- Joins a drone's leg to the skid it stands on.
- Datum: the skid's axis where the leg's axis crosses it.
- Skid: carbon tube, 18 mm outside, running through. The joint is pushed on from its end.
- Leg: the same tube, square to the skid and leaning 17 degrees from upright. Its end stands 12 mm from the skid's axis.
- Both tubes are thin-walled and must come out again for repair, with hand tools.
- The ground is 19 mm below the skid's axis. A soft foot begins 14 mm outboard of the leg's axis.
- A 3 g landing brings 190 N down each leg.
- Stubble, mud and fertiliser.
- Needed: 1,200 a year.

Two tubes at right angles, both removable, call for two pinch clamps in one block. I mill it from 6061 and anodise it.

Both bores are 18.1 mm, with 0.5 mm lead-ins. Each clamp has a 1 mm slit and one M3 screw, so the tube is squeezed round its whole girth instead of being dented by a set screw. The two ears point to opposite sides, where a key reaches each screw.

The leg sits 24 mm deep. Its end stops on a floor about 3 mm thick above the skid's bore, so a landing presses tube on metal and does not depend on the clamp's friction.

Along the skid the block is 26 mm long, which leaves 1 mm to the foot. It reaches 12.5 mm below the skid's axis and so stays 6.5 mm off the ground. A square shoulder joins the two collars.

CAD program (CadQuery, mm):

```python
"""Skid tee."""

import cadquery as cq

GAP_R = 3.5
SLIT = 1
SPOT_FACE = 6.35
LEG_BORE = 18.1
LEAD_IN = 0.5
FITTING_R, FITTING_EAR, FITTING_REACH, FITTING_SCREW, FITTING_EAR_L = 12, 5, 20, 16, 9
TEE_HALF, TEE_SHOULDER, TEE_TOP, TEE_SEAT, TEE_SCREW, TEE_REACH = 13, 14, 36, 12, 19, 23
SMALL_SAW_D, SMALL_SAW_X = 32, 24
M3_CLEAR = 3.4


def turned(profile):
    """A solid of revolution about z from (radius, z) corners."""
    return cq.Workplane("XZ").polyline(profile).close().revolve(360, (0, 0), (0, 1))


def pinch_hole(half):
    """M3 through an ear along z: spot-faced, clear above the slit and tapped below it."""
    return turned([(0, -3 * half), (1.5, -3 * half), (1.5, 0), (M3_CLEAR / 2, 0), (M3_CLEAR / 2, half), (SPOT_FACE / 2, half), (SPOT_FACE / 2, 3 * half), (0, 3 * half)])


def ear_relief(length):
    """What is cut away under a leg collar's ear."""
    return (
        cq.Workplane("XY")
        .box(16, 2 * FITTING_R, length - FITTING_EAR_L, centered=(False, True, False))
        .edges("|Y")
        .fillet(GAP_R)
        .translate((FITTING_R + 0.5, 0, -length))
    )


def collar_saw_end(length):
    return SMALL_SAW_D / 2 + 1 - length


def leg_collar(length, blend, relief):
    """A pinch collar for a leg, from its mouth at z = 0 down, with the ear toward +x."""
    ear = (
        cq.Workplane("XY")
        .box(FITTING_REACH, 2 * FITTING_EAR, length, centered=(False, True, False))
        .translate((0, 0, -length))
    )
    saw = (
        cq.Workplane("XZ")
        .center(SMALL_SAW_X, 10)
        .slot2D(2 * (10 - collar_saw_end(length)) + SMALL_SAW_D, SMALL_SAW_D, 90)
        .extrude(SLIT / 2, both=True)
    )
    pinch = (
        pinch_hole(FITTING_EAR)
        .rotate((0, 0, 0), (1, 0, 0), 90)
        .translate((FITTING_SCREW, 0, -FITTING_EAR_L / 2))
    )
    roots = cq.selectors.BoxSelector(
        (FITTING_R - 2, -FITTING_EAR - 1, -length / 2 - 1),
        (FITTING_R, FITTING_EAR + 1, -length / 2 + 1),
    )
    return (
        cq.Workplane("XY")
        .circle(FITTING_R)
        .extrude(-length)
        .union(ear)
        .edges(roots)
        .fillet(blend)
        .cut(relief)
        .cut(saw)
        .cut(pinch)
    )


def leg_bore(depth):
    """From the mouth at z = 0 down, with its lead-in."""
    r = LEG_BORE / 2
    return turned([(0, -depth), (r, -depth), (r, -0.5), (r + 0.5, 0), (0, 0)])


TEE_BLEND = 3.5


def tee_body():
    """Round the skid, with a flat shoulder for the collar and an ear toward -x."""
    r = FITTING_R + 0.5
    ear = cq.Workplane("XY").box(TEE_REACH, 2 * TEE_HALF, 2 * FITTING_EAR).translate((-TEE_REACH / 2, 0, 0))
    roots = cq.selectors.BoxSelector((-r - 0.5, -1, -FITTING_EAR - 1), (-r + 1.5, 1, FITTING_EAR + 1))
    return (
        cq.Workplane("XZ")
        .moveTo(-r, TEE_SHOULDER)
        .lineTo(-r, 0)
        .threePointArc((0, -r), (r, 0))
        .lineTo(r, TEE_SHOULDER)
        .close()
        .extrude(TEE_HALF, both=True)
        .union(ear)
        .edges(roots)
        .fillet(TEE_BLEND)
    )


def make_skid_tee():
    """The skid runs along y, the leg along z."""
    collar = leg_collar(TEE_TOP - TEE_SHOULDER, TEE_BLEND, ear_relief(TEE_TOP))
    bore = leg_bore(TEE_TOP - TEE_SEAT)
    skid = cq.Workplane("XZ").circle(LEG_BORE / 2).extrude(2 * TEE_HALF, both=True)
    slit = cq.Workplane("XY").box(2 * FITTING_REACH, 4 * TEE_HALF, SLIT).translate((-FITTING_REACH, 0, 0))
    return (
        tee_body()
        .union(collar.translate((0, 0, TEE_TOP)))
        .cut(bore.translate((0, 0, TEE_TOP)))
        .cut(skid)
        .faces("<Y or >Y")
        .edges("%CIRCLE")
        .filter(lambda e: abs(e.radius() - LEG_BORE / 2) < 0.001)
        .chamfer(LEAD_IN)
        .cut(slit)
        .cut(pinch_hole(FITTING_EAR).translate((-TEE_SCREW, 0, 0)))
    )


result = make_skid_tee()
```
